Background: a crawler's camera rides on a parallelogram lift. Two of these arms, one a side, are turned by the lift shaft and raise the head by 56 degrees from level.

Requirements, measured from the shaft's axis with the arm level:
- Shaft end: 12 mm square, with flats that run out in 30 degree ramps to 15 mm round. A washer and M6 screw clamp the arm, which has 8 mm of width.
- Head pivot: 300 mm ahead at the same height, in a flanged bush of 12 mm outside diameter.
- The upper arm's underside lies 15 mm above the axis; the body's lid lies 14 mm below.
- The arm itself must stop the lift at 56 degrees, on the lid. Screw heads 5.7 mm wide stand there, 13 and 37 mm behind the axis.
- Peak shaft torque: 30 N m for the pair.
- One shape for both sides. 400 a year, used in sewage.

The arm is a flat bar, so it is milled from 8 mm of 6061, with the square broached. It is 20 mm deep, with 24 mm eyes that leave 3 mm under the upper arm when folded.

Two 7 mm slots lighten it. The critical section is the eye at the square's front edge, 6 mm from the axis, where the pair carries about 29 N m and each arm has a section modulus of 480 mm³. Shared equally that is 31 MPa, and 61 MPa if one arm takes it all. At the slot's end near the shaft it is 27 and 55 MPa.

The stop is a heel behind the shaft. At 56 degrees its flat sole lands on the lid from 19 to 25 mm behind the axis, between the screw heads. Peak torque presses the two heels down with 30 / 0.022 = 1.4 kN, or 14 MPa on their soles. When folded, the heel points up and stays 2 mm below the upper arm.

Both faces have the chamfer that seats on the shaft's ramps, so one part fits left and right.

The model, in build123d:

```python
"""Lower arm, drawn level. The shaft's axis runs along y through x = 140, z = 66; the head is toward -x, and z is up. Its heel stops the lift at 56 degrees."""

import math
from build123d import *

AFT = (1, 0, 0)
FAR = (0, 1, 0)
UP = (0, 0, 1)
SIDES = (-1, 1)
CUT = Mode.SUBTRACT
RAMP, RAMP_SEAT = 30, 1.5  # the ramps at the end of the shaft's flats: their angle, and how far they reach into the arm
SLIP = 0.06  # play of a square or hexagon drive
TUB_Z = 47
LID_T = 5
LID_TOP = TUB_Z + LID_T
AXLE_SQUARE = 12
ARM_L, LIFT_RANGE, ARM_Y0, ARM_Y1 = 300, 56, 38, 46
LOW_PIVOT = (140, 66)
LOW_HEAD = (LOW_PIVOT[0] - ARM_L, LOW_PIVOT[1])
LOW_ARM_H = 20
LOW_ARM_EYE = 24
ARM_SLOT = 7
ARM_HEEL = (19, 25)  # where the raised lower arm lands on the lid, behind its pivot
LOW_ARM_SLOTS = [(-135, -20), (0, 115)]
LIFT_BUSH = (10, 12, 9, 18)


def at(point, way=UP, spin=0):
    """A place whose z runs along way."""
    return Plane(point, x_dir=FAR if way[0] else AFT, z_dir=way).location * Rot(0, 0, spin)


def polar(radius, angle):
    return radius * math.cos(math.radians(angle)), radius * math.sin(math.radians(angle))


def circle_of(diameter, count, first=45):
    return [polar(diameter / 2, first + k * 360 / count) for k in range(count)]


def on_y(y, spots):
    return [(x, y, z) for x, z in spots]


def outline(points):
    """A closed outline through (u, v) or (u, v, corner radius)."""
    turn = sum(p[0] * q[1] - q[0] * p[1] for p, q in zip(points, [*points[1:], points[0]]))
    with BuildSketch() as sketch:
        Polygon(*[p[:2] for p in (points if turn > 0 else points[::-1])], align=None)
        for u, v, radius in (p for p in points if len(p) > 2 and p[2]):
            fillet(sketch.vertices().sort_by_distance((u, v, 0))[0], radius)
    return sketch.sketch


def oblong(u0, u1, v0, v1, radius=0):
    return outline([(u0, v0, radius), (u1, v0, radius), (u1, v1, radius), (u0, v1, radius)])


def discs(spots, diameter):
    with BuildSketch() as sketch:
        with Locations(*spots):
            Circle(diameter / 2)
    return sketch.sketch


def slot(start, end, width):
    with BuildSketch() as sketch:
        SlotCenterPoint((Vector(start) + Vector(end)) / 2, end, width)
    return sketch.sketch


def flats(across, sides):
    """A square or hexagon with a flat toward +v."""
    return outline(circle_of(across / math.cos(math.pi / sides), sides, 90 + 180 / sides))


def corners(profile):
    """(radius, z) of a turned section that is given as (diameter, z) or (diameter, z, chamfer)."""
    points, out = [Vector(p[0] / 2, p[1]) for p in profile], []
    for k, (point, given) in enumerate(zip(points, profile)):
        near = (points[k - 1], points[(k + 1) % len(points)])
        out += [point + (q - point).normalized() * given[2] for q in near] if len(given) > 2 else [point]
    return [(p.X, p.Y) for p in out]


def turned(profile):
    with BuildPart() as part:
        revolve(Plane.XZ * outline(corners(profile)), Axis.Z)
    return part.part


def holes(points, way, profile):
    """Holes of one section, given as (diameter, depth), in the face that looks along way."""
    tool = turned([(0, 0), *[(d, -depth) for d, depth in profile], *([(0, -profile[-1][1])] if profile[-1][0] else [])])
    with Locations(*[at(p, way) for p in points]):
        add(tool, mode=CUT)


def drilled(points, way, diameter, depth):
    holes(points, way, [(diameter, 0), (diameter, depth)])


def ramp_seat(point, way):
    """The chamfer round a square hole that bears on the shaft's ramps."""
    flare = RAMP_SEAT * math.tan(math.radians(RAMP))
    mouth, throat = (oblong(-half, half, -half, half, half - AXLE_SQUARE / 2 + RAMP_SEAT) for half in (AXLE_SQUARE / 2 + flare, AXLE_SQUARE / 2))
    loft([at(point, way) * mouth, at(point, way) * Pos(0, 0, -RAMP_SEAT) * throat], ruled=True, mode=CUT)


half, (x, z) = (ARM_Y1 - ARM_Y0) / 2, LOW_PIVOT
sole = [tuple(Vector(reach, LID_TOP - z).rotate(Axis.Z, LIFT_RANGE))[:2] for reach in ARM_HEEL]
with BuildPart() as part:
    with BuildSketch(Plane.XZ) as side:
        add(oblong(LOW_HEAD[0], x, z - LOW_ARM_H / 2, z + LOW_ARM_H / 2))
        add(discs([LOW_HEAD, LOW_PIVOT], LOW_ARM_EYE))
        fillet([v for v in side.vertices() if abs(v.Y - z) > 1], 12)
        add(Pos(x, z) * outline([(7, -5), *sole, (0, LOW_ARM_H / 2)]))
        fillet([v for v in side.vertices() if x < v.X < x + LOW_ARM_EYE / 2], 6)
        for x0, x1 in LOW_ARM_SLOTS:
            add(slot((x0, z), (x1, z), ARM_SLOT), mode=CUT)
        add(Pos(x, z) * flats(AXLE_SQUARE + SLIP, 4), mode=CUT)
    extrude(amount=half, both=True)
    drilled(on_y(half, [LOW_HEAD]), FAR, LIFT_BUSH[1], 2 * half)
    for s in SIDES:
        ramp_seat((x, s * half, z), (0, s, 0))

result = part.part
```
